Please design the left outer wall of a motor drive's electronics bay. It carries the front covers, under 5 kg together. Datum: chassis centre x 0, back y 0 (front −y), feet z 0.

At the rear it joins the chassis wall, outer face x −199, from y −258 to a bend of 2 mm radius at y −232. A groove from y −232 to −262 stays open to the outside. M5 screws for the board brackets enter there at y −247, 11 mm above and below z 405, 525, 725 and 860. The chassis wall's 4.9 mm rivet holes also lie at y −247, at z 50, 125, 200, 340, 470, 620, 790 and 891; the lower five hold a wire duct inside as well.

Above z 902 the chassis wall is notched from y −262 to −227, with live bars inside. Close the notch to fingers, and squeeze the 18 mm foam at y −227 to −209 against the chassis side at x −213 by a third.

The covers lie at y −370.5, from z 23 up, with M6 screws at x −203, z 105, 509, 593 and 845. The top plate's underside is z 922.5; its M4 screw sits at y −305, z 888. Outer limit x −215. 2,000 a year, for dusty rooms.

One bent profile can give the covers their seat, form the outer wall and reach back to the chassis. It is 1.5 mm galvanised steel, laser-cut, bent three times and powder-coated outside. At 2,000 a year this needs no press tool.

The front flange is 24 mm wide, with four 8.7 mm holes for M6 press nuts along its middle. The wall runs back at x −215 to y −262 and turns in to a lip that lies on the chassis wall. The lip ends at y −236, 2 mm before the chassis' bend begins.

Eight rivets and eight bracket screws pass through this lip. It lies 14.5 mm below the outer face, so their heads stay within the groove.

At the top a tab runs back to y −204 and covers the notch. Between tab and chassis side remain 213 − 200.5 = 12.5 mm, which squeezes the 18 mm foam by 31%. The profile ends at z 922, 0.5 mm under the top plate.

The part in OpenSCAD (millimetres):

```openscad
// Left front side.

$fn = 96;

THIN = 1.5;
RIVET_HOLE = 4.9;
CLEAR_4 = 4.5;
CLEAR_5 = 5.5;
CLINCH_HOLE_6 = 8.7;
HALF = 215;
BOTTOM = 23;
FRONT = -372;
GROOVE_REAR = -232;
GROOVE_FRONT = -262;
GROOVE_X = 199;
GROOVE_TOP = 902;
GROOVE_Y = (GROOVE_REAR + GROOVE_FRONT) / 2;
// the flanges that the covers lie on
FRAME_Y = FRONT + THIN;
FRAME_X = 191;
FRAME_TOP = 922;
GROOVE_RIVETS = [for (z = [620, 790, 891]) [GROOVE_Y, z]];
WIRE_DUCT_RIVETS = [for (z = [50, 125, 200, 340, 470]) [GROOVE_Y, z]];
TOP_SIDE_SCREWS = [[-305, 888]];
COVER_SCREW_X = 203;
MIDDLE_SCREWS = [for (z = [593, 845]) [COVER_SCREW_X, z]];
LOWER_SCREWS = [for (z = [105, 509]) [COVER_SCREW_X, z]];
BEAM_Z = 525;
BRACKET_PITCH = 22;
PLATE_STANDOFF_Z = [405, 725, 860];
BRACKET_Z = concat(PLATE_STANDOFF_Z, [BEAM_Z]);
BRACKET_SCREWS = [for (z = BRACKET_Z, side = [-1, 1]) [GROOVE_Y, z + side * BRACKET_PITCH / 2]];

lip = GROOVE_X + THIN;
inner = THIN;         // bend radii
outer = 2 * THIN;
eps = 0.1;

function arc(c, r, from, to, steps = 24) =
    [for (k = [0:steps])
        let (a = from + (to - from) * k / steps)
        c + r * [cos(a), sin(a)]];

// The section of the bent sheet.
module section() {
    front_bend = [HALF - outer, FRAME_Y + outer];
    groove_bend = [HALF - outer, GROOVE_FRONT - outer];
    lip_bend = [lip + inner, GROOVE_FRONT + inner];
    polygon(concat(
        [[FRAME_X, FRAME_Y]],
        arc(front_bend, outer, -90, 0),
        arc(groove_bend, outer, 0, 90),
        arc(lip_bend, inner, 270, 180),
        [[lip, GROOVE_REAR - 4], [GROOVE_X, GROOVE_REAR - 4]],
        arc(lip_bend, outer, 180, 270),
        arc(groove_bend, inner, 90, 0),
        arc(front_bend, inner, 0, -90),
        [[FRAME_X, FRAME_Y + THIN]]
    ));
}

module rect(u0, u1, v0, v1, r) {
    translate([u0 + r, v0 + r])
        offset(r = r)
            square([u1 - u0 - 2 * r, v1 - v0 - 2 * r]);
}

// Holes along X at (y, z) points.
module drill_x(start, end, d, points) {
    for (p = points)
        translate([start - eps, p[0], p[1]])
            rotate([0, 90, 0])
                cylinder(d = d, h = end - start + 2 * eps);
}

// Holes along Y at (x, z) points.
module drill_y(start, end, d, points) {
    for (p = points)
        translate([p[0], start - eps, p[1]])
            rotate([-90, 0, 0])
                cylinder(d = d, h = end - start + 2 * eps);
}

module right_front_side() {
    difference() {
        union() {
            translate([0, 0, BOTTOM])
                linear_extrude(height = FRAME_TOP - BOTTOM)
                    section();
            // keeps fingers in the notch off the live bars
            translate([GROOVE_X, 0, 0])
                rotate([90, 0, 90])
                    linear_extrude(height = THIN)
                        rect(GROOVE_Y, GROOVE_REAR + 28, GROOVE_TOP + 0.5, FRAME_TOP, 2);
        }
        drill_x(GROOVE_X, lip, RIVET_HOLE, concat(GROOVE_RIVETS, WIRE_DUCT_RIVETS));
        drill_x(GROOVE_X, lip, CLEAR_5, BRACKET_SCREWS);
        drill_x(HALF - THIN, HALF, CLEAR_4, TOP_SIDE_SCREWS);
        drill_y(FRAME_Y, FRAME_Y + THIN, CLINCH_HOLE_6, concat(MIDDLE_SCREWS, LOWER_SCREWS));
    }
}

mirror([1, 0, 0])
    right_front_side();
```
